A robot's sheet-aluminium sensor tower needs a foot inside its walls, by which it is screwed to the deck and pressed onto a foam seal, down to 2 mm spacer rings round its screws. In mm from the robot's centre, x rearward, the walls' inner faces lie at y ±136 from x -245 to 317 and at x -288 and 364 over y ±97, with straight cut corners between; M5 screws rise through the deck at x -210, 40 and 290, y ±123, and an equipment rack on the deck passes up through the foot, reaching y ±106. Bumps push the tower sideways with 350 N, 300 above the deck; 100 a year, outdoors.

The foot joins aluminium walls, so it is aluminium as well: 3 mm 5052, cut by laser as one flat ring that also holds the four walls in shape while they are welded.

The band is 26 mm wide. Its opening is then 220 mm across, which passes the rack with 4 mm to spare on each side, and there is still a broad, even face for the foam. The opening is 600 mm long, so cables and rack have the whole middle free.

The six screws lie in the middle of the band, 13 mm from either edge, in 6.4 mm holes for press-in M5 nuts. The nuts are needed because the screws come from below, and nobody can hold a loose nut inside the tower.

The side push gives 350 x 0.3 = 105 N m. Over rows 246 mm apart that is 427 N, or about 140 N on each of three screws.

CAD program (CadQuery, mm):

```python
"""Tower floor, in its place: x and y from the robot's centre, z up from the road."""

import cadquery as cq

SIDES = (-1, 1)
CLINCH = {3: (4.2, 6.3, 1.5), 4: (5.4, 7.9, 2), 5: (6.4, 8.7, 2)}  # self-clinching nuts: hole, body, height
SPACER = (6.4, 12, 2)
SKIN = 2
DECK_TOP = 368
TOWER_Y = 138
TOE_Y = 101
PLINTH_TOP, TOE_TOP, CREASE, CROWN = 425, 385, 747, 935
SKIRT, FLOOR_Z = DECK_TOP + 0.5, DECK_TOP + SPACER[2]  # the walls hang over the gasket, clear of the deck's paint
FRONT_LINE = [(-290, SKIRT), (-290, TOE_TOP), (-247, PLINTH_TOP), (-42, PLINTH_TOP), (-152, CREASE), (-53, CROWN)]
BACK_LINE = [(366, SKIRT), (366, TOE_TOP), (319, PLINTH_TOP), (239, PLINTH_TOP), (134, CREASE), (155, CROWN)]
FLOOR_T, FLOOR_W = 3, 26  # a ring inside the walls
TOWER_SCREWS = [(x, j * (TOWER_Y - SKIN - FLOOR_W / 2)) for x in (-210, 40, 290) for j in SIDES]  # from below

TOE_IN = TOE_Y - 2.8


def tower_outline(inset):
    edge, mitre = SKIN + inset, 0.4 * inset
    half = [
        (FRONT_LINE[0][0] + edge, TOE_IN - 1 - mitre),
        (FRONT_LINE[2][0] + SKIN + mitre, TOWER_Y - edge),
        (BACK_LINE[2][0] - SKIN - mitre, TOWER_Y - edge),
        (BACK_LINE[0][0] - edge, TOE_IN - 1 - mitre),
    ]
    return [(x, -y) for x, y in half] + half[::-1]


hole = CLINCH[5][0]

result = (
    cq.Workplane("XY", origin=(0, 0, FLOOR_Z))
    .polyline(tower_outline(0)).close()
    .polyline(tower_outline(FLOOR_W)).close()
    .pushPoints(TOWER_SCREWS)
    .circle(hole / 2)
    .extrude(FLOOR_T)
)
```
